Where a motor shaft leaves a pool robot's dry plastic box, 5 m under water, this piece joins motor, shaft seal and box; three a robot make 90,000 a year. From the motor's face outward it meets a pilot of 25 mm, 2 mm high, and four M4 holes on a 40 mm circle, whose screws come from the wet side, each sealed by a bonded washer of 8.6 mm under its head; a lip seal, 24 mm outside and 7 mm long; a 52 mm port in the box, 7 mm deep, with a 48 × 2 mm O-ring; and, on two of the three, a bushing nose of 16 mm that starts 11.7 mm out and must run true with the shaft. The chassis allows 17 mm in all, a stop 27 mm from the axis keeps the pump's carrier from turning, and that motor must shed 32 W through it into chlorinated water.

Heat decides the material. Through 9.5 mm of brass over some 1,630 mm² the resistance is about 0.05 K/W, so 32 W costs under 2 K; a plastic would block it. Brass also gives the screws a metal seat that doesn't creep. But the common forging grade, CW617N, loses zinc in chlorinated water and in time turns porous where the O-ring and washers seal. So the grade is CW602N, a forging brass whose arsenic resists this and which conducts heat about as well.

The blank is hot forged, then annealed at 500 to 550 °C for about two hours: forging leaves beta phase, which the arsenic doesn't protect, and the anneal turns most of it to alpha, which it does. Turned from 58 mm bar, 41 cm³ would end as 18 cm³. The seats for pilot, seal, O-ring and bushing are then cut in one chucking, so they run true to each other.

The seal goes in from the motor's side against a shoulder. Water pushes it back toward the pilot, which stands 0.2 mm behind it. The O-ring's groove, 48.9 mm in diameter, leaves 1.55 mm to the port, a squeeze of 22 %.

A 58 mm flange stops on the port's rim, and a flat on it, 26.8 mm from the axis, meets the stop. The nose ends at 15.5 mm.

CAD program (CadQuery, mm):

```python
"""Seal carrier, forged in CW602N brass and annealed before it is cut."""

import cadquery as cq

BUSH_D = 16
MOTOR_PILOT, MOTOR_CIRCLE, MOTOR_CLEAR, SEAL_D, SEAL_WIDTH = (25, 2), 40, 4.5, 24, 7  # all three motors have this face; seals to DIN 3760
PORT_D, CARRIER_D, CARRIER_FLAT, CARRIER_NOSE_D, CARRIER_Z = 52, 58, 26.8, SEAL_D + 4, (7, 9.5, 15.5)
CARRIER_GROOVE_D, CARRIER_GROOVE_Z = 48.9, (3.2, 5.85)  # for an O-ring 48 x 2
SEAL_Z = MOTOR_PILOT[1] + 0.2


def carrier_outline():
    """Radius and height of the seal carrier's outside, from the motor's face."""
    (shoulder, face, end), (g0, g1), r, nose = CARRIER_Z, CARRIER_GROOVE_Z, PORT_D / 2 - 0.2, CARRIER_NOSE_D / 2
    groove = [(r, g0), (CARRIER_GROOVE_D / 2, g0), (CARRIER_GROOVE_D / 2, g1), (r, g1)]
    return [(r - 0.6, 0), (r, 0.6), *groove, (r, shoulder), (CARRIER_D / 2, shoulder), (CARRIER_D / 2, face), (nose, face), (nose, end - 0.5), (nose - 0.5, end)]


def carrier_bore():
    """The seats of the motor's pilot, of the lip seal and of the bushing's nose."""
    centre, seal, bush, floor, end = MOTOR_PILOT[0] / 2, SEAL_D / 2, BUSH_D / 2, SEAL_Z + SEAL_WIDTH, CARRIER_Z[2]
    return [(centre + 0.4, 0), (centre, 0.4), (centre, SEAL_Z), (seal, SEAL_Z + 0.8), (seal, floor), (bush, floor), (bush, end - 0.6), (bush + 0.6, end)]


def make_seal_carrier():
    """Centres a motor in its lip seal, takes its screws metal on metal, and leads its heat to the water. The motor's face is at z = 0."""
    carrier = (
        cq.Workplane("XZ")
        .polyline([*carrier_outline(), *carrier_bore()[::-1]])
        .close()
        .revolve(360, (0, 0), (0, 1))
    )
    flat = (
        cq.Workplane("XY", origin=(0, CARRIER_FLAT, 0))
        .box(40, CARRIER_D - CARRIER_FLAT, CARRIER_Z[2], centered=(True, False, False))
    )
    motor_holes = (
        cq.Workplane("XY")
        .polarArray(MOTOR_CIRCLE / 2, 45, 360, 4)
        .circle(MOTOR_CLEAR / 2)
        .extrude(CARRIER_Z[2])
    )
    return carrier.cut(flat).cut(motor_holes)


result = make_seal_carrier()
```
